A clamp plate leads gas to culture vessels through open channels milled in the floor of a recess. Something must close those channels under a thin steel cover.

The recess is 120.6 x 27.6 mm and 2 mm deep, with corners of 3.8 mm radius. Take its middle as x 0 and its long edge nearest the vessels as y 0. Six channels, each 2.8 mm wide and 12 mm long, lie at x ±9, ±27 and ±45, from y 2.2 to 14.2. A round metal island of 6 mm stands at x 0, y 10.3, level with the plate's top, and takes a cover screw. The cover is 1.5 mm sheet, screwed down on to the plate, and reaches only to y 18.3.

- Gas at up to 0.2 bar, with no leak from channel to channel.
- Warm, humid air, up to 40 °C.
- Put in and changed by hand.
- 400 a year.

I want a soft strip that the cover presses over all six channels at once. Separate rings would need six grooves and six small parts to place. Closed-cell silicone sponge suits: it presses down under a thin cover that has few screws, and its closed cells keep gas from streaming through it.

The strip is 3 mm thick in a 2 mm recess. The cover stops on metal, so the squeeze under it is about a third, however hard the screws are turned. The last 9 mm of the strip lie beyond the cover's edge, unsqueezed and clear of the channels.

It measures 120 x 27 mm, 0.3 smaller than the recess on every side, so it drops in by hand. Between channels it bears on 15 mm of metal. The narrowest land is 1.9 mm, at the edge nearest the vessels. A 6.6 mm hole passes the island and keeps 4.3 mm from the channels beside it. A laser cuts the outline and the hole from sheet, with no die to keep.

The part in CadQuery (millimetres):

```python
"""Channel seal, drawn unsqueezed. The recess's long edge nearest the vessels, y 0 in the brief, is at y 25.7 here; the recess floor is at z 68.14."""

import cadquery as cq

T8 = 7.94

VESSEL_DEPTH = 59.7
VESSEL_WALL = 1.1
RIM = VESSEL_DEPTH + VESSEL_WALL
LID = RIM + 1.4
CLAMP_TOP = LID + T8
SEAL = 3
SEAL_RECESS = 2
SEAL_HALF = 60
UPPER_SEAL = (26, 53)
COVER_SCREW_Y = 36
ISLAND = 6

result = (
    cq.Workplane("XY", origin=(0, sum(UPPER_SEAL) / 2, CLAMP_TOP - SEAL_RECESS))
    .rect(2 * SEAL_HALF, UPPER_SEAL[1] - UPPER_SEAL[0])
    .extrude(SEAL)
    .edges("|Z")
    .fillet(3.5)
    .cut(
        cq.Workplane("XY", origin=(0, COVER_SCREW_Y, CLAMP_TOP - SEAL_RECESS))
        .circle((ISLAND + 0.6) / 2)
        .extrude(SEAL)
    )
)
```
